At up to 25,300 rpm this part takes 0.5 N m from a motor's armature to two air wheels overhung beyond the main bearing. From that bearing's motor-side face towards the inlet sit the 608 bearing (0 to 7 mm), a spacer, wheel discs of 8.01 mm bore at 15.5 to 16.3 and 40.5 to 41.3 mm, a 2 mm washer and an M8 nut 9.2 mm high, which clamps them all with 3,750 N; the other way sit a core of 11.99 mm bore (20 to 57 mm), a commutator bush of 11 mm bore (73 to 85 mm), a second 608 (94 to 101 mm) and a fan at 108 mm, 1.2 mm thick, under an M6 nut 6 mm high. It turns anticlockwise seen from the inlet, both nuts must tighten under drive while a 4 mm hexagon key holds it for fitting, and 200,000 are needed yearly.

Every seat has to run true with the bearings, so the shaft is one piece of C45, turned and then ground. It is 170 mm long and steps down from 12 mm in the middle, so parts go on from both ends.

The core grips the 12 mm length by 0.01 mm, and the commutator bush grips an 11.03 mm step by 0.03 mm and stops at a shoulder. Both bearing journals are 8.006 mm. The wheel seat is only 7.99 mm, so it slips through the main bearing before the press fit begins. The M8 thread starts 0.2 mm past the outer wheel's disc, which keeps both wheels on ground steel.

The nut's pull puts 3,750 / 32.9 = 114 MPa in the thread root, which C45 carries. M8 is right-hand and M6 left-hand, so drive tightens both. A 4.05 mm hexagon socket, 5 mm deep in the inlet end, takes the key and leaves about 0.9 mm between its corners and the thread root.

CAD program (CadQuery, mm):

```python
"""Shaft. Two journals for 608 bearings, M8 for the impellers and M6 left-hand for the cooling fan: both tighten under drive. A key in its end holds it for both nuts.

Z runs towards the inlet from the core's commutator-side face; the main bearing's motor-side face is at Z = 57."""

import math

import cadquery as cq

SHAFT_D = 12
JOURNAL_D = 8
FAN_THREAD = 6
BEARING_W = 7
TOP_SHOULDER = -37
MAIN_SHOULDER = 57
SHAFT_TOP, FAN_SHOULDER, THREAD_FROM, SHAFT_END = -59.5, -51, 98.5, 110.5
JOURNAL_K5, IMPELLER_SEAT, JOURNAL_END, CHAMFER = JOURNAL_D + 0.006, JOURNAL_D - 0.01, MAIN_SHOULDER + BEARING_W + 1, 0.5
SOCKET, SOCKET_DEEP, SOCKET_PILOT, SOCKET_DRILLED = 4.05, 5, 4.1, 6.5  # for a 4 mm hexagon key, ISO 2936
SLEEVE_LAP = 3
COMMUTATOR_Z = -32
COMMUTATOR_LONG = 19
BUSH_BORE = 11
BUSH_SEAT, BUSH_SHOULDER = BUSH_BORE + 0.03, COMMUTATOR_Z + COMMUTATOR_LONG - SLEEVE_LAP


def turned(corners):
    """An outline (r, z) revolved about Z."""
    return cq.Workplane("XZ").polyline(corners).close().revolve(360, (0, 0, 0), (0, 1, 0))


def step(d, start, end):
    return cq.Workplane("XY", origin=(0, 0, start)).circle(d / 2).extrude(end - start)


floor = SHAFT_END - SOCKET_DRILLED
shaft = (
    step(FAN_THREAD, SHAFT_TOP, FAN_SHOULDER).faces("<Z").edges().chamfer(CHAMFER)
    .union(step(JOURNAL_K5, FAN_SHOULDER, JOURNAL_END))
    .union(step(BUSH_SEAT, TOP_SHOULDER, BUSH_SHOULDER).faces("<Z").edges().chamfer(CHAMFER))
    .union(step(SHAFT_D, BUSH_SHOULDER, MAIN_SHOULDER).faces(">Z").edges().chamfer(CHAMFER))
    .union(step(IMPELLER_SEAT, JOURNAL_END, THREAD_FROM))
    .union(step(JOURNAL_D, THREAD_FROM, SHAFT_END).faces(">Z").edges().chamfer(CHAMFER))
)
shaft = shaft.cut(turned([(0, SHAFT_END), (SOCKET_PILOT / 2, SHAFT_END), (SOCKET_PILOT / 2, floor), (0, floor - 0.3 * SOCKET_PILOT)]))
socket = cq.Workplane("XY", origin=(0, 0, SHAFT_END)).polygon(6, SOCKET / math.cos(math.pi / 6)).extrude(-SOCKET_DEEP)

result = shaft.cut(socket)
```
